- Seals a plastic switch box against a flat aluminium panel, to IP54.
- The box's wall is 4 mm thick and meets the panel square on. Stops outside the wall hold it 2 mm off the panel.
- Outer outline of the wall, from the middle of its main rectangle:
  - 242 × 178 mm, corners 9 mm radius
  - on the top edge a hump, from x −5 to x 80 at its foot and from x −5 to x 60 at its top, 52 mm high
  - hump corners 9 mm radius on the left and 26 mm on the right, 2 mm at its feet
- The box may sit up to 0.5 mm off its place.
- It is opened for repairs and must seal again.
- Dew, spray mist, greenhouse heat.
- 20 a year.

The stops fix the gap at 2 mm, so the thickness decides the squeeze. A 3 mm sheet is pressed by a third, enough to follow a printed wall that isn't quite flat, while the foam can still recover after opening. It has to be closed-cell, or it would soak up dew.

The ring follows the wall's outer outline and is 8 mm wide. The wall covers the outer 4 mm. The inner 4 mm gives more area for the glue that holds the ring to the panel, and keeps a thin strip from stretching as it is laid. With the box 0.5 mm out of place, at least 3.5 mm of wall still presses on foam.

I cut it in one piece, so there are no joints to leak. A laser follows the hump without a cutting die, which 20 a year wouldn't justify.

The model, in FreeCAD:

```python
"""Box gasket."""

import math

import FreeCAD as App
import Part
from FreeCAD import Vector

BOX_W = 242
BOX_HIGH = 178
BOX_R = 9
GASKET_T = 3
GASKET_W = 8
HUMP_LEFT, HUMP_TOP_RIGHT, HUMP_RIGHT, HUMP_HIGH, HUMP_R = -5, 60, 80, 52, 26


def box_outline(inset=0):
    """The switch box seen from the front, with the hump that holds the radio."""
    right, top = BOX_W / 2, BOX_HIGH / 2
    # each corner with its radius, 0 for a sharp one
    corners = [
        (Vector(-right, -top, 0), 0),
        (Vector(right, -top, 0), BOX_R),
        (Vector(right, top, 0), BOX_R),
        (Vector(HUMP_RIGHT, top, 0), 0),
        (Vector(HUMP_TOP_RIGHT, top + HUMP_HIGH, 0), HUMP_R),
        (Vector(HUMP_LEFT, top + HUMP_HIGH, 0), BOX_R),
        (Vector(HUMP_LEFT, top, 0), 0),
        (Vector(-right, top, 0), 0),
    ]
    edges = []
    last = corners[-1][0]
    for i, (corner, radius) in enumerate(corners):
        start = end = corner
        if radius:
            back = (corners[i - 1][0] - corner).normalize()
            ahead = (corners[(i + 1) % len(corners)][0] - corner).normalize()
            half = back.getAngle(ahead) / 2
            start = corner + back * (radius / math.tan(half))
            end = corner + ahead * (radius / math.tan(half))
            middle = corner + (back + ahead).normalize() * (radius / math.sin(half) - radius)
        edges.append(Part.LineSegment(last, start).toShape())
        if radius:
            edges.append(Part.Arc(start, middle, end).toShape())
        last = end
    face = Part.Face(Part.Wire(edges))
    if inset:
        face = face.makeOffset2D(-inset)
    return face


outside = box_outline().extrude(Vector(0, 0, GASKET_T))
inside = box_outline(GASKET_W).extrude(Vector(0, 0, GASKET_T))

result = outside.cut(inside)
Part.show(result)
```
